Wet fingers have to hold the lower handle of a pair of pruning shears. This cover gives them a soft surface.

- The handle is a painted aluminium casting with a round back. The cover goes from 45 to 147 mm behind the pivot and ends flush with the handle's sides, which are up to 21 mm apart.
- Holes through the back, by distance behind the pivot: 4.7 mm wide at 68, 80 and 137.5; 7.2 mm wide at 92 and 123. They open into a hollow, at 14, 14.5, 9.2, 8 and 6 mm below the pivot in that order. The widths are those at the hollow; toward the cover the holes widen by 1 mm in 14 mm.
- The squeeze, up to 400 N, presses the cover onto the handle.
- It must not creep or peel, and must go on with a straight push.
- Rain, sap and sun.
- Quantity: 100,000 a year.

Since the squeeze only presses the cover against metal, it can be a thin shell, and fastening has only to retain it. I mould it in TPU with a 1.5 mm wall that follows the handle's back and thickens only at the ends, to about 3.5 mm at the front and 2.7 mm at the rear.

Five hollow studs, 4.5 and 7 mm across, go through the handle's holes with 0.1 mm of play a side. Each ends in a barb 0.8 mm proud. Slits 1.2 mm wide cross the stud and run 3 mm beyond the barb, so four fingers bend inward on the way through and spring out in the hollow. The small studs' bore radius of 0.85 mm leaves room for the 0.7 mm that each finger must give.

Polyurethane adhesive on the back stops creep between the studs. The barbs are soft and low enough to strip off the mould's core, but only once the pins and blades that form the bores and slits have drawn back, so that the fingers can bend inward. The mould needs that first stroke; the studs then need no slides.

CAD program (FreeCAD, mm):

```python
"""Lower grip."""

import FreeCAD as App
import Part
from FreeCAD import Vector

HANDLE_W = 18
PLAN = [(48, HANDLE_W / 2), (64, 9.8), (84, 10.5), (105, 9.7), (125, 8.4), (140, 7.1), (147.5, 5.7), (151.5, 3.5), (153, 0)]  # x, half width
GRIP_WALL = 1.5
LOWER_ROWS = [
    (45, -17.7, 46, -18.8), (48.5, -13.7, 50, -19.3), (53, -10.1, 55, -20), (61, -8.4, 62, -20.8), (72, -8.5, 72, -21.1),
    (85, -8.8, 85, -21), (100, -8.3, 100, -19.5), (112, -7.7, 112, -17.6), (123, -7.5, 122.5, -16.6), (133, -9.3, 131, -17.5),
    (141, -12.8, 138, -19.9), (145, -17.3, 143, -21.6), (146.6, -21.2, 145.8, -22.4)]
LOWER_STUDS = [(92, -8, 7), (123, -6, 7), (137.5, -9.2, 4.5), (68, -14, 4.5), (80, -14.5, 4.5)]  # x, height of the seat under the barb, diameter
STUD_SLIT, SLIT_L, BARB, BARB_H = 1.2, 6, 0.8, 3
STUD_L = 14
STUD_TAPER = 0.5
STUD_WALL = 1.4


plan_curve = Part.BSplineCurve()
plan_curve.interpolate(
    Points=[Vector(x, y, 0) for x, y in PLAN],
    InitialTangent=Vector(1, 0, 0),
    FinalTangent=Vector(0, -1, 0),
)


def half_width(x):
    if x <= PLAN[0][0]:
        return HANDLE_W / 2
    low, high = plan_curve.FirstParameter, plan_curve.LastParameter
    for _ in range(40):
        middle = (low + high) / 2
        if plan_curve.value(middle).x < x:
            low = middle
        else:
            high = middle
    return plan_curve.value((low + high) / 2).y


def crowned(rows, wall=0, reach=0):
    """A round-backed body through a grip's sections, less a wall. It starts 1 inside the handle, and runs on by reach, with draft."""
    sections = []
    for x, y, crown_x, crown_y in rows:
        seam, rise = Vector(x, y, 0), Vector(crown_x - x, crown_y - y, 0)
        w, h = half_width(x) - wall, rise.Length - wall + 1

        def point(z, high):
            return seam + rise * ((high - 1) / rise.Length) + Vector(0, 0, z)

        half = [(w, 0), (0.97 * w, 0.9 * h), (0.75 * w, 1.15 * h)]
        arch = Part.BezierCurve()
        arch.setPoles([point(z, high) for z, high in half] + [point(-z, high) for z, high in half[::-1]])
        foot = [point(side * (w + 0.05 * reach), -reach) for side in (-1, 1)] if reach else []
        base = Part.makePolygon([point(-w, 0), *foot, point(w, 0)])
        sections.append(Part.Wire([arch.toShape(), *base.Edges]))
    return Part.makeLoft(sections, True, False, False, 8)


def handle_side(rows):
    """All that lies on the handle's side of the seam."""
    z = -30
    points = [Vector(row[0], row[1], z) for row in rows]
    curve = Part.BSplineCurve()
    curve.interpolate(points)
    seam = curve.toShape()
    first = points[0] - seam.tangentAt(seam.FirstParameter) * 4
    last = points[-1] + seam.tangentAt(seam.LastParameter) * 4
    outline = Part.makePolygon([
        points[-1],
        last,
        Vector(175, last.y, z),
        Vector(175, 50, z),
        Vector(20, 50, z),
        Vector(20, first.y, z),
        first,
        points[0],
    ])
    return Part.Face(Part.Wire([seam, *outline.Edges])).extrude(Vector(0, 0, 60))


def split_studs(rows, studs):
    """Hollow barbed studs, slit crosswise down their shanks so that they spring through their holes."""
    body = crowned(rows[1:-1], GRIP_WALL / 2, 10)
    posts = []
    for x, seat, d in studs:
        r, bore = d / 2, d / 2 - STUD_WALL
        centre, axis = Vector(x, seat, 0), Vector(0, 1, 0)
        profile = [(bore - 0.2, STUD_L), (r + STUD_TAPER, STUD_L), (r, 0), (r + BARB, 0), (r + BARB - 0.05, -0.6), (r - 0.5, -BARB_H), (bore, -BARB_H)]
        points = [Vector(x + out, seat - down, 0) for out, down in profile]
        stud = Part.Face(Part.makePolygon(points + points[:1])).revolve(centre, axis, 360)
        stud.rotate(centre, axis, 45)  # the seam lies in a slit
        slits = []
        for turn in (45, 135):
            slit = Part.makeBox(2 * d, SLIT_L, STUD_SLIT, Vector(x - d, seat + BARB_H - SLIT_L, -STUD_SLIT / 2))
            slit.rotate(centre, axis, turn)
            slits.append(slit)
        cross = slits[0].fuse(slits[1]).removeSplitter()
        posts.append(stud.cut(cross).common(body))
    return posts


rows = LOWER_ROWS
studs = LOWER_STUDS

result = (
    crowned(rows)
    .cut(handle_side(rows))
    .cut(crowned(rows[1:-1], GRIP_WALL))
    .fuse(split_studs(rows, studs))
    .removeSplitter()
)
Part.show(result)
```
